Each side of a delivery robot rocks on a shaft that enters through the side wall of its box. This part holds the shaft's two bearings, type 6004 (20 x 42 x 12 mm), against the wall's inner face, which is the datum. The bearings' centres lie 6 and 29 mm inside it, with a ring 11 mm long between their outer rings. They carry 1.8 and 1.5 kN in opposite directions. The wall has a 35 mm hole on the axis and passes four M5 screws on a 42 mm square. Flat tie plates lie on both sides, 28 mm from the axis, each with two M5 screws 18 mm inside the wall, 19 mm above and below the axis. A 24 mm washer on the shaft's inner end must be reachable. Make 100 a year.

The two bearings must share one axis, so I bore both seats in one pass from the wall side. The part is a block of aluminium 6061-T6, milled and anodised, 56 mm square because the tie plates lie 28 mm from the axis, and 38 mm deep.

The bore is 41.99 mm, a light press on the outer rings. At 1.8 kN the seat sees 1800/(42 x 12) = 3.6 MPa, which aluminium bears easily.

The bore ends at a 3 mm lip with a 35 mm hole. The lip stops the inner bearing and lets the washer through. At the open end the wall's own 35 mm hole is smaller than the bearing, so the wall retains the pair with 0.1 mm of play.

The four M5 threads toward the wall sit in the corners, where the block is thickest, and go 10 mm deep. The side threads lie further in, so the two sets of holes miss each other.

The part in build123d (millimetres):

```python
"""Pivot housing. z runs along the shaft's axis, outward from the robot's middle: the wall's inner face lies at z = 108.1. y points up."""

import math
from build123d import *

PIVOT_BLOCK, PIVOT_Y, TIE_SCREWS = 56, 70, [(y, z) for y in (-90, 90) for z in (-19, 19)]
PIVOT_SQUARE = 42
THICK = 1.9
LOWER_Y = 110
PITCH = {2: 0.4, 2.5: 0.45, 3: 0.5, 4: 0.7, 5: 0.8, 6: 1, 8: 1.25}
BEARINGS = {"688": (8, 16, 5), "608": (8, 22, 7), "6901": (12, 24, 6), "6001": (12, 28, 8), "6004": (20, 42, 12), "30202": (15, 35, 11.75),
            "F698": (8, 19, 6, 22, 1.5), "F6902": (15, 28, 7, 30.5, 1.5)}
BEARING_GRIP = 0.01
SEATS = {kind: sizes[1] - BEARING_GRIP for kind, sizes in BEARINGS.items()}
LEAD = 0.5  # lead-in chamfer of the bearing bore


def outline(points, radius=0):
    """A closed outline; a third number rounds that corner, radius all the others."""
    with BuildSketch() as sketch:
        with BuildLine():
            Polyline(*[p[:2] for p in points], close=True)
        make_face()
        for p in points:
            if r := (p[2] if len(p) > 2 else radius):
                fillet(sketch.vertices().sort_by_distance((*p[:2], 0))[0], r)
    return sketch.face()


def prism(face, axis, start, end):
    """An outline drawn in (y, z), (x, z) or (x, y), run along x, y or z."""
    plane, way = {"x": (Plane.YZ.offset(start), (1, 0, 0)), "y": (Plane.XZ.offset(-start), (0, 1, 0)), "z": (Plane.XY.offset(start), (0, 0, 1))}[axis]
    return Solid.extrude(plane * face, Vector(way) * (end - start))


def rod(d, axis, at, start, end):
    """A cylinder along x, y or z through the point at of the two other axes."""
    return prism(Face(Wire.make_circle(d / 2, Plane((*at, 0)))), axis, start, end)


def rounded_box(x, y, radius):
    return outline([(x[0], y[0]), (x[1], y[0]), (x[1], y[1]), (x[0], y[1])], radius)


def square(side, centre=(0, 0)):
    return [(centre[0] + u * side / 2, centre[1] + v * side / 2) for u in (-1, 1) for v in (-1, 1)]


def spot(axis, at, level):
    return {"x": (level, *at), "y": (at[0], level, at[1]), "z": (*at, level)}[axis]


def unit(axis, sign=1):
    return Vector(spot(axis, (0, 0), math.copysign(1, sign)))


def drill(axis, points, d, start, end):
    """Feature: plain holes."""
    add([rod(d, axis, p, start, end) for p in points], mode=Mode.SUBTRACT)


def tap(axis, points, d, start, depth):
    """Feature: blind threads; the core hole goes three pitches further."""
    drill(axis, points, d, start, start + depth)
    drill(axis, points, d - PITCH[d], start, start + depth + math.copysign(3 * PITCH[d], depth))


def seat(axis, at, d, start, end, lead=LEAD):
    """Feature: a bore with a lead-in at its start."""
    drill(axis, [at], d, start, end)
    add(Solid.make_cone(d / 2 + lead, d / 2, lead, Plane(spot(axis, at, start), z_dir=unit(axis, end - start))), mode=Mode.SUBTRACT)


PIVOT_FACE = LOWER_Y - THICK
PIVOT_SEATS = (PIVOT_Y + 3, PIVOT_FACE - BEARINGS["6004"][2] - 0.1)

half = PIVOT_BLOCK / 2
with BuildPart() as housing:
    add(prism(rounded_box((-half, half), (-half, half), 3), "z", PIVOT_Y, PIVOT_FACE))
    seat("z", (0, 0), SEATS["6004"], PIVOT_FACE, PIVOT_SEATS[0])
    drill("z", [(0, 0)], 35, PIVOT_Y, PIVOT_FACE)
    tap("z", square(PIVOT_SQUARE), 5, PIVOT_FACE, -10)
    for side in (1, -1):
        tap("x", [(z, y) for y, z in TIE_SCREWS if y > 0], 5, side * half, -side * 9.5)

result = housing.part
```
